The propeller and rotor of a small quadcopter motor turn on this shaft at up to 30,000 rpm. Heights are from the motor's mounting face.
- Two ball bearings, bore 4 mm, at 0 to 4 and 8.3 to 12.3.
- The rotor's top has a hole of 3 H7 from 12.3 to 16.9 and stays on the shaft for life. It passes 15.7 N of lift to the shaft.
- Rotor and shaft together must pull out upward by hand for cleaning, without loading the bearings.
- Under the lower bearing sit a 0.3 mm shim and a DIN 6799 clip, size 3.2, 0.6 mm thick.
- Below the mounting face there is a hole 8 mm across through 2 mm of metal, then a wider pocket 3 mm deep, open below.
- Dust gets in. 8,000 a year.

Two fits rule this shaft: one for life, one for the bench. The upper end is 3.025 mm, a press in the 3 mm hole, and it alone holds the rotor against the lift. It is 4 mm long and stops 0.6 mm short of the hole's end.

The rest is 3.99 mm, a sliding fit in the 4 mm bearings, so the rotor comes out by hand once the clip is off. Some play is the price.

Fits this close on a part that gets slid in and out call for a hard ground surface, so I turn it from stainless steel 420, harden it and grind it.

The clip groove is 3.2 mm in diameter and 0.65 mm wide, and starts 0.3 mm below the bearing, just where the shim ends. The lift puts only 15.7 / 8.04 = 2 MPa on that neck. The shaft ends 2 mm below the mounting face, with a chamfer to lead it through the bearings.

CAD program (build123d, mm):

```python
"""Motor shaft."""

from functools import cache
from build123d import *

TUBE_TOP = 12.3
BEARING_BORE = 4
PIN_HOLE = 3
PIN_PRESS = 0.025
PIN_TOP = 16.3
SHAFT_PLAY = 0.01  # ground to 4 f6, a sliding fit in its bearings
PIN_D, SHAFT_D = PIN_HOLE + PIN_PRESS, BEARING_BORE - SHAFT_PLAY
SHIM_T, CLIP_T, CLIP_GROOVE, SHAFT_END = 0.3, 0.6, 3.2, -2  # the shim is picked to leave 0.05 of end float
CHAMFER = 0.3


def section(*points):
    """Half section (radius, height) of a round piece."""
    return Face(Wire.make_polygon([(r, 0, z) for r, z in points]))


GROOVE_TOP, GROOVE_W = -SHIM_T, CLIP_T + 0.05  # DIN 6799 3.2


@cache
def make_motor_shaft():
    r, p, low = SHAFT_D / 2, PIN_D / 2, GROOVE_TOP - GROOVE_W
    with BuildPart() as shaft:
        revolve(section((0, SHAFT_END), (r - CHAMFER, SHAFT_END), (r, SHAFT_END + CHAMFER), (r, low), (CLIP_GROOVE / 2, low), (CLIP_GROOVE / 2, GROOVE_TOP), (r, GROOVE_TOP),
                        (r, TUBE_TOP), (p, TUBE_TOP), (p, PIN_TOP - CHAMFER), (p - CHAMFER, PIN_TOP), (0, PIN_TOP)))
    return shaft.part


result = make_motor_shaft()
```
